- Keeps rain out of a drone's body where a metal plate closes its belly. The plate comes off for repairs and is warmed by the electronics on it.
- Datum: the aircraft's middle; X across, Y aft; mm.
- Opening in the body: X ±24.5, Y -48 to 88.5, corner radius 2.
- Plate: X ±27.3, Y -50.8 to 91.3, corner radius 4.8.
- Six screw posts, 7.2 wide, stand into the opening at X ±24.2, Y -22, 48 and 84. In each, a brass insert of 4 mm diameter stands proud and stops the plate.
- With the screws tight, the two faces are 0.8 mm apart.
- Needed: 200 a year.

The inserts fix the gap at 0.8 mm, so the sheet's thickness alone sets the squeeze. A 1 mm sheet is squeezed by (1 - 0.8) / 1 = 20%, however hard the screws are tightened. Silicone suits the warm plate and springs back when the plate is taken off and refitted.

The gasket is one closed ring, so there is no joint to leak. It follows the 2.8 mm lip round the opening and widens over the six posts. There, 4.2 mm holes pass the inserts with 0.1 mm all round. That leaves 1.0 mm of rubber outside each hole and 1.5 mm inside, so water that follows a screw is also held back.

It is cut by laser from flat sheet, which needs no tool for 200 pieces.

The model, in CadQuery:

```python
"""Belly gasket."""

import math
import cadquery as cq

SIDES = (-1, 1)
INSERT_D = 4
BAY_HALF, BAY_FRONT, BAY_REAR = 24.5, -48, 88.5
REBATE = 3
COLUMN_D, COLUMN_X, COLUMN_YS = 7.2, 24.2, (-22, 48, 84)
COLUMNS = [(side * COLUMN_X, y) for y in COLUMN_YS for side in SIDES]
BELLY_R = 5
BELLY_PLAY = 0.2
GASKET_T = 1


def rounded(xs, ys, r):
    return (
        cq.Workplane("XY", origin=(sum(xs) / 2, sum(ys) / 2, 0))
        .rect(abs(xs[1] - xs[0]), abs(ys[1] - ys[0]))
        .extrude(GASKET_T)
        .edges("|Z")
        .fillet(r)
    )


def bay():
    body = rounded((-BAY_HALF, BAY_HALF), (BAY_FRONT, BAY_REAR), BELLY_R - REBATE)
    for x, y in COLUMNS:
        reach = BAY_REAR + 5 if y == COLUMN_YS[-1] else y + COLUMN_D / 2
        body = body.cut(rounded((x - math.copysign(COLUMN_D / 2, x), 1.5 * x), (y - COLUMN_D / 2, reach), 3))
    return body


def belly(play=BELLY_PLAY):
    rim = REBATE - play
    return rounded((-BAY_HALF - rim, BAY_HALF + rim), (BAY_FRONT - rim, BAY_REAR + rim), BELLY_R - play)


holes = cq.Workplane("XY").pushPoints(COLUMNS).circle(INSERT_D / 2 + 0.1).extrude(GASKET_T)

result = belly().cut(bay()).cut(holes)
```
